Swinging foot of a drop-out fuse holder; carries 200 A. Datum: the pivot axis.
- Hinge cheeks: 68 mm apart, 10 thick, with 13.2 mm pockets. Their 10.4 mm throats run 45 degrees up and inboard, to be passed only near 150 degrees of swing.
- Two sprung contact fingers, 19.5 to 33 mm each side of centre, have flat faces 12 mm from the axis, square to a line that runs 48 degrees below inboard. They should help it open.
- Fuse tube: 6 mm toggle pin, 18 mm outboard, 34 up, between ears 13.2 apart. Its heel rests 11 mm outboard.
- Release lever: 22 mm wide, turns 90 degrees on a 4 mm pin on the axis; its spring bears 8.5 mm above.
- Fuse tail: 7 mm strand from below, bent to 14 mm radius or more, clamped inboard by an M8 stud and 24 mm washer.
- Hook-stick eye: 23 mm or more.
- 2,400 a year, outdoors.

Nearly every face here meets another part, and the shape is far from any bar, so it is a bronze casting, milled at its fits and silvered for the current.

The pivots are 13 mm with flats 8 mm apart, set to line up with the throats at 150 degrees; closed, they measure 12 mm across a 10.4 mm throat. Beside them, hubs of 8.5 mm radius carry cam noses that press the fingers. Closed, each nose is 30 degrees short of its crest, so the fingers push it towards open.

The body is 34 mm wide and passes between the fingers. A 23 mm slot below takes the lever, and its back wall stops it. The knuckle is 12 mm thick, bored 5.98 mm to grip the toggle pin, and runs into a lifting eye of 26 mm.

For the tail, a groove of 14 mm radius leads round the foot into a cup 25 mm wide and 4 mm deep, where the washer traps the strands round the stud.

CAD program (build123d, mm):

```python
"""Trunnion."""

from math import acos, cos, degrees, radians, tan
from build123d import *

DRAFT = 2
TUBE_X = 303
PIVOT_X = 260
PIVOT_D = 13
PIVOT_AF = 8
THROAT_WAY = 135
HANG = 150  # the flats pass the throat within 15 degrees of this swing, where the holder hangs on a leaning cutout
FLAT_WAY = THROAT_WAY + HANG - 180
CHEEK_Y = 34
CHEEK_T = 10
FINGER_SLANT = 42
HUB_R, CAM_H, CAM_R, CAM_LAG = 8.5, 12, 3, 30  # the contact cams stop short of their crest, and so help the toggle fold
HUB_Y, HUB_EDGE, PIVOT_Y = CHEEK_Y - 0.7, 1.5, CHEEK_Y + CHEEK_T + 4
BODY_Y, BODY_BACK, BODY_FRONT, BODY_FOOT, BODY_TOP = 17, -25, 11, -13.5, 21
BEVEL_WAY, BEVEL, BEVEL_Y = 50, (11, 24), 11  # the body's sides lead in between the fingers
GAP_W, GAP_R, ROOF_Z = 23, 4, 8.5  # room for the flipper, which is the release lever
EYE, EYE_BORE, EYE_Y, EYE_SLOPE = (-9.5, 34.5), 26, 6, 68
EAR_X = 25
KNUCKLE_R = 6.5
KNUCKLE_BORE = 5.98
TOGGLE = Vector(TUBE_X - PIVOT_X - EAR_X, 34)
LATCH_STOCK = 2  # milled off the seat of the fuse tube's heel
TAIL_D, TAIL_X, TAIL_Z = 7, -21, 9  # the tail of a 200 A link lies round a stud, in a cup that its washer closes
TAIL_BEND = 2 * TAIL_D
GROOVE, GROOVE_Y, GROOVE_D = Vector(TAIL_X + TAIL_BEND - 0.2, 3), 7, 10  # leads it round the trunnion's foot, clockwise onto the stud
CUP_D = 25
TAIL_TAP = 13
TAIL_DRILL = 16
FLIPPER_Z = -10
FLIPPER_PIN = 4
UP = (Align.CENTER, Align.CENTER, Align.MIN)


def ray(length, angle):
    return Vector(length, 0).rotate(Axis.Z, angle)


def hub_outline():
    """A cam whose nose wipes onto the hinge contact in the last 18 degrees of closing."""
    nose, throw = 270 - FINGER_SLANT - CAM_LAG, (CAM_H - CAM_R) / cos(radians(CAM_LAG))
    flank, centre = degrees(acos((HUB_R - CAM_R) / throw)), ray(throw, nose)
    with BuildSketch() as hub:
        with BuildLine():
            tip = CenterArc(centre, CAM_R, nose - flank, 2 * flank)
            base = CenterArc((0, 0), HUB_R, nose + flank, 360 - 2 * flank)
            Line(tip @ 1, base @ 0)
            Line(base @ 1, tip @ 0)
        make_face()
    return hub.sketch


machined = True

brow, crown = TOGGLE + ray(KNUCKLE_R / cos(radians(EYE_SLOPE / 2)), EYE_SLOPE / 2), TAIL_Z + CUP_D / 2 + 3
with BuildPart() as trunnion:
    with BuildSketch(Plane.XZ) as body:
        Polygon((BODY_BACK, crown), (BODY_BACK, -2), (-14, BODY_FOOT), (6, BODY_FOOT), (BODY_FRONT + LATCH_STOCK, -6),
                (BODY_FRONT + LATCH_STOCK, BODY_TOP), (-13, BODY_TOP), (-19, crown), align=None)
        fillet(body.vertices(), 1.5)
    extrude(amount=BODY_Y, taper=DRAFT)
    with BuildSketch(Plane.XY.rotated((0, -BEVEL_WAY, 0))):
        Polygon((BEVEL[0], -BODY_Y), (BEVEL[1], -BODY_Y), (BEVEL[1], -BEVEL_Y), align=None)
    extrude(amount=40, both=True, mode=Mode.SUBTRACT)
    with BuildSketch(Plane.XZ):  # lifting eye and knuckle
        with BuildLine():
            FilletPolyline((10.5, BODY_TOP - 2), (brow.X, 29), brow, brow + ray(44, EYE_SLOPE + 90), (-32, 35),
                           (-21, BODY_TOP - 2), radius=[2, KNUCKLE_R, KNUCKLE_R, 12, 6, 2], close=True)
        make_face()
    extrude(amount=EYE_Y, taper=DRAFT)
    with Locations(Plane.XZ), Locations(EYE):
        Cone(EYE_BORE / 2, EYE_BORE / 2 + EYE_Y * tan(radians(DRAFT)), EYE_Y, align=UP, mode=Mode.SUBTRACT)
    extrude(Plane.XZ * hub_outline(), HUB_Y)
    chamfer(trunnion.faces().sort_by(Axis.Y)[0].edges(), HUB_EDGE)
    with BuildSketch(Plane.XZ):  # flatted pivot
        Circle(PIVOT_D / 2)
        Rectangle(2 * PIVOT_D, PIVOT_AF, rotation=FLAT_WAY, mode=Mode.INTERSECT)
    extrude(amount=PIVOT_Y)
    mirror(about=Plane.XZ)
    if machined:
        with Locations((BODY_FRONT, 0, BODY_TOP)):  # seat of the ferrule's heel
            Box(LATCH_STOCK, 2 * BODY_Y, BODY_TOP - BODY_FOOT, align=(Align.MIN, Align.CENTER, Align.MAX), mode=Mode.SUBTRACT)
        with BuildSketch(Plane.XY.offset(ROOF_Z)), Locations((FLIPPER_Z, 0)):  # its back wall is the flipper's anvil
            RectangleRounded(40, GAP_W, GAP_R, align=(Align.MIN, Align.CENTER))
        extrude(amount=-30, mode=Mode.SUBTRACT)
        with BuildSketch(Plane.YZ.offset(TAIL_X)):
            SlotCenterPoint((0, 0), (0, TAIL_Z), CUP_D)
        extrude(amount=-10, mode=Mode.SUBTRACT)
        with BuildSketch(Plane.XY.offset(GROOVE.Y)), Locations((GROOVE.X - TAIL_BEND - GROOVE_D / 2, GROOVE_Y)):
            Circle(GROOVE_D / 2)
        revolve(axis=Axis((GROOVE.X, 0, GROOVE.Y), (0, -1, 0)), revolution_arc=90, mode=Mode.SUBTRACT)
        with Locations(Plane.XZ):
            Hole(FLIPPER_PIN / 2)
            with Locations(TOGGLE):
                Hole(KNUCKLE_BORE / 2)
        with Locations(Plane.YZ.offset(TAIL_X)), Locations((0, TAIL_Z)):  # M8
            Hole(4, TAIL_TAP)
            Hole(3.4, TAIL_DRILL)

result = trunnion.part
```
